Seven bars of a large lit digit each get their light from two small lamps, 12 mm apart, on a circuit board. This part must spread that light evenly over each bar and keep it out of the others. Take the datum on the board's top face at the digit's centre. The bars are 6 mm wide; cross bars lie at y = 29, 0 and −29 mm, 26 mm long, and uprights at x = ±16.5 mm, y = ±14.5 mm, 22 mm long. A window of 43.4 × 68.4 mm with corners of 2.2 mm radius, in a deck 7 to 9 mm above the board, surrounds the top. A cover lies 9 mm above the board, and a 0.2 mm diffusing film must fit beneath it, on this part. It carries no load. The yearly need is 50,000.

Light from two points evens out if it bounces off white walls on its way up. I therefore make seven white shafts, one round each pair of lamps, standing on the board and joined by a plate at the top. White ABS, injection moulded, gives the reflecting surface without paint.

The part is 8.7 mm high, so the film on top ends 0.1 mm under the cover. The plate is 43 × 68 mm and 1.5 mm thick, with 0.2 mm of play a side in the window, which locates it. The shafts have the bars' own outline at the top and narrow by 1° a side toward the board, so they release from the mould. Their walls are about 1.15 mm thick. Neighbouring bars are 3.2 mm apart at their rounded ends, so each keeps a wall of its own. Board and cover trap the part, and it needs no screws.

The part in FreeCAD (millimetres):

```python
"""Light mask. Seven white shafts, which mix the light of the board's lamps on its way to the diffuser"""

import math

import FreeCAD as App
import Part
from FreeCAD import Vector

DRAFT = 1
WALL = 2
DIGIT_W, DIGIT_H, STROKE = 39, 64, 6
MASK_WALL, MASK_W, MASK_H, DIFFUSER_T = 1.2, 43, 68, 0.2
BOARD_GAP = 7
SPRING_L = BOARD_GAP + WALL
MASK_TOP = SPRING_L - DIFFUSER_T - 0.1
SEGMENT_X, SEGMENT_Y = (DIGIT_W - STROKE) / 2, (DIGIT_H - STROKE) / 2
SEGMENTS = [(0, y, 0) for y in (SEGMENT_Y, 0, -SEGMENT_Y)] + [(x, y, 90) for x in (-SEGMENT_X, SEGMENT_X) for y in (-SEGMENT_Y / 2, SEGMENT_Y / 2)]


def slot(length, width, z):
    r = width / 2
    a = length / 2 - r
    return Part.Wire([
        Part.LineSegment(Vector(-a, -r, z), Vector(a, -r, z)).toShape(),
        Part.Arc(Vector(a, -r, z), Vector(a + r, 0, z), Vector(a, r, z)).toShape(),
        Part.LineSegment(Vector(a, r, z), Vector(-a, r, z)).toShape(),
        Part.Arc(Vector(-a, r, z), Vector(-a - r, 0, z), Vector(-a, -r, z)).toShape(),
    ])


def digit_segments(height, grow_bottom, grow_top):
    """The seven segments as drafted solids, from z = 0 up to height"""
    segments = []
    for x, y, turn in SEGMENTS:
        length = 2 * (SEGMENT_Y / 2 if turn else SEGMENT_X) - 7
        bottom = slot(length + 2 * grow_bottom, STROKE + 2 * grow_bottom, 0)
        top = slot(length + 2 * grow_top, STROKE + 2 * grow_top, height)
        segment = Part.makeLoft([bottom, top], True, True)
        segment.Placement = App.Placement(Vector(x, y, 0), App.Rotation(Vector(0, 0, 1), turn))
        segments.append(segment)
    return segments


slope = math.tan(math.radians(DRAFT))

plate_t = MASK_WALL + 0.3
plate = Part.makeBox(MASK_W, MASK_H, plate_t, Vector(-MASK_W / 2, -MASK_H / 2, MASK_TOP - plate_t))
corners = [e for e in plate.Edges if e.BoundBox.ZLength > plate_t / 2]
mask = plate.makeFillet(2, corners)

shaft_h = MASK_TOP - 1
shaft_grow = MASK_WALL - 0.2
mask = mask.multiFuse(digit_segments(shaft_h, shaft_grow, shaft_grow + shaft_h * slope)).removeSplitter()
mask = mask.cut(Part.makeCompound(digit_segments(MASK_TOP, -MASK_TOP * slope, 0)))

result = mask
Part.show(result)
```
